Two nuts on a threaded shaft mark a door's end positions. They must travel without turning, yet turn by finger once this piece is pulled back. It serves both nuts.

Distances are from the shaft's axis. The nuts are 23 in diameter, with slots 1.9 wide that reach in to radius 8.7, and they travel to 66 either side of the middle. The shaft lies in a sheet-metal box, 194 wide outside, with 1.5 sides. Each side has a guide slot from 15 to 38.5 out and 1.8 high. Stops allow 3.6 of pull. Two light springs, 5 in diameter, 86 either side of the middle, draw the piece in; they cross its plane at a slant and hook on about 25 to 28 out.

The unit is for dry rooms. We need 3,000 a year.

The nuts' slots and the box's guides lie in one plane, so a flat plate does the whole job. It is laser-cut from 1.5 mm galvanised sheet, which has 0.3 to 0.4 of play in the slots, and tumbled so that fingers are safe on it.

Its straight inner edge stands 9 from the axis, 2.5 inside the nuts' rim. Pulled out 3.6, it is at 12.6 and clears them by 1.1. The edge runs unbroken to 82 either side of the middle, so it holds the nuts wherever they are.

Tongues make the plate 197 wide from 15 outwards. They run in the guide slots, and their inner ends stop the plate there. Notches 7 wide let the slanting springs through to 2 mm eyes. Two 24 x 11 finger holes, 110 apart, are there to pull by.

The part in OpenSCAD (millimetres):

```openscad
// Retaining plate.

$fn = 96;

SHEET = 1.5;
PIVOT = [-194, 377];
BOX_X = 97;
BOX_BACK = -179;
FLOOR_Y = BOX_BACK - SHEET;
RETAINER_ANGLE = 18;
RETAINER_R = [9, 32];
RETAINER_SLOT = [15, 38.5];
RETAINER_SPRING = [86, 368.8, 37];  // x, z, fitted length

inner = RETAINER_R[0];
outer = RETAINER_R[1];
x = RETAINER_SPRING[0];
length = RETAINER_SPRING[2];
hook = (PIVOT[0] - FLOOR_Y + length) / cos(RETAINER_ANGLE) + 0.25;

module slot(length, d) {
    hull()
        for (side = [-1, 1])
            translate([side * (length - d) / 2, 0])
                circle(d = d);
}

linear_extrude(SHEET, center = true)
    difference() {
        union() {
            translate([0, -(inner + outer) / 2])
                square([2 * (BOX_X - SHEET - 0.3), outer - inner], center = true);
            // tongues that run in the box's slots
            translate([0, -(RETAINER_SLOT[0] + outer) / 2])
                square([2 * BOX_X + 3, outer - RETAINER_SLOT[0]], center = true);
        }
        for (side = [-1, 1]) {
            // room and eyes for the springs
            translate([side * x, 0])
                square([7, 2 * hook], center = true);
            translate([side * x, -hook - 2.8])
                circle(1);
            // finger holes
            translate([side * 110 / 2, 9 - outer])
                slot(24, 11);
        }
    }
```
